First gear in a toy's drive: it turns the motion through 90°, from 4,500 to about 1,700 rpm, and must let go when a child grips the wheel. It has to carry 0.5 N mm and slip at about 1.5 N mm, many times over, without wear parts.

Let s run along the gear's axis from the point where the motor shaft's axis crosses it. The driving pinion has 12 teeth of module 0.4, 20°, shifted out by 0.3, with a 5.76 mm tip circle. It spans 3.8 to 7.4 mm from the gear's axis.

You ride on a nylon output piece: a 3.9 mm sleeve from s -2.1 to 4.2, a 5.4 mm shoulder face at s 4.2, and a hexagon 3.2 mm across flats from s -4.5 to -2.1. The housing's boss is at s -4.75 and its roof 7.9 mm from the axis. Greased, 100,000 a year.

The ratio asks for 32 teeth. They face the pinion between radii of 6.15 and 7.1 mm, inside its length, and are thinned by 0.12 mm for backlash. A 1.2 mm rim backs them, and the web inside it is 0.9 mm thick.

The clutch is part of the gear. Three fingers, 0.9 mm thick and 2.1 mm wide, run 7.8 mm along the sleeve and end in flat pads that lie on every other face of the hexagon. Under overload they ride about 0.25 mm out over its corners and click to the next faces. Each finger is a strip of a tube, so its section is bowed, and its inner edges lie 0.69 mm from the neutral axis. The strain there is about 3 × 0.69 × 0.25 / 7.1² = 1.0 %, which acetal takes again and again. Acetal also slides well on the nylon sleeve, where the gear has 0.08 mm of play. The fingers pass 0.9 mm under the pinion's end.

It is injection moulded, parted at the back and gated on the plain rim. One cavity forms both teeth and fingers.

The part in CadQuery (millimetres):

```python
"""Crown gear. Rides on the nylon output piece's sleeve, and drives that piece through the pads of three sprung fingers."""

from math import acos, cos, pi, radians, tan
import cadquery as cq

WALL = 1.2
PLAY, RUN = 0.1, 0.08  # on the diameter of a pilot, and of a greased running bore
MODULE, PRESSURE, SHIFT, BACKLASH = 0.4, 20, 0.3, 0.05
PINION_TEETH = 12
CROWN_TEETH = 32
CROWN_IN, CROWN_OUT, CROWN_RIM_R, CROWN_DISH, CROWN_BACKLASH = 6.15, 7.1, 7.2, 0.3, 0.12
HEX_AF = 3.2
SLEEVE_D = 3.9
FINGERS, FINGER_W, FINGER_T, PAD_L, PAD_TIGHT = 3, 2, 0.9, 1.4, 0.04
CROWN_END = -4.5


def pitch_r(teeth):
    return MODULE * teeth / 2


CROWN_ROOT = pitch_r(PINION_TEETH) + MODULE * (SHIFT + 1.2)
CROWN_BACK = CROWN_ROOT + WALL


def involute(angle):
    return tan(angle) - angle


def half_tooth(teeth, shift, radius):
    """Half the angle that an involute tooth takes at this radius, in radians."""
    base = pitch_r(teeth) * cos(radians(PRESSURE))
    thick = MODULE * (pi / 2 + 2 * shift * tan(radians(PRESSURE))) - BACKLASH
    return thick / (2 * pitch_r(teeth)) + involute(radians(PRESSURE)) - involute(acos(min(base / radius, 1)))


def crown_section(radius):
    """A crown tooth where it crosses this radius: the rack that rolls on the pinion there."""
    rolling = radius * PINION_TEETH / CROWN_TEETH
    lean = tan(acos(pitch_r(PINION_TEETH) * cos(radians(PRESSURE)) / rolling))
    half = pi * radius / CROWN_TEETH - rolling * half_tooth(PINION_TEETH, SHIFT, rolling) - CROWN_BACKLASH / 2
    tip, root = pitch_r(PINION_TEETH) + MODULE * (SHIFT - 0.85), CROWN_ROOT
    points = [
        (side * min(half + (z - rolling) * lean, pi * radius / CROWN_TEETH - 0.12), z)
        for side, z in ((-1, tip), (1, tip), (1, root), (-1, root))
    ]
    return cq.Workplane("YZ", origin=(radius, 0, 0)).polyline(points).close().val()


sections, bore, web = [crown_section(r) for r in (CROWN_IN, CROWN_OUT)], SLEEVE_D + RUN, CROWN_ROOT + CROWN_DISH
tooth = cq.Solid.makeLoft(sections, True)
teeth = (
    cq.Workplane("XY")
    .polarArray(0, 180 / CROWN_TEETH, 360, CROWN_TEETH)
    .eachpoint(lambda loc: tooth.moved(loc))
)

finger_r = bore / 2 + FINGER_T + PLAY / 2
finger = (
    cq.Workplane("XZ")
    .polyline([
        (0, CROWN_END),
        (finger_r - (web - CROWN_END) * tan(radians(0.5)), CROWN_END),
        (finger_r, web),
        (bore / 2, web),
        (bore / 2, CROWN_END + PAD_L),
        (0, CROWN_END + PAD_L),
    ])
    .close()
    .revolve(360, (0, 0, 0), (0, 1, 0))
    .intersect(
        cq.Workplane("XY")
        .box(bore, FINGER_W + PLAY, web - CROWN_END, centered=(False, True, False))
        .translate(((HEX_AF - PAD_TIGHT) / 2, 0, CROWN_END))
    )
)

dish_r = CROWN_IN - PLAY / 2
gear = (
    cq.Workplane("XZ")
    .polyline([
        (bore / 2, web),
        (dish_r - CROWN_DISH, web),
        (dish_r, CROWN_ROOT),
        (CROWN_RIM_R, CROWN_ROOT),
        (CROWN_RIM_R, CROWN_BACK),
        (bore / 2 + PLAY, CROWN_BACK),
        (bore / 2, CROWN_BACK - PLAY),
    ])
    .close()
    .revolve(360, (0, 0, 0), (0, 1, 0))
    .union(teeth)
)
for i in range(FINGERS):
    gear = gear.union(finger.rotate((0, 0, 0), (0, 0, 1), i * 360 / FINGERS))

result = gear
```
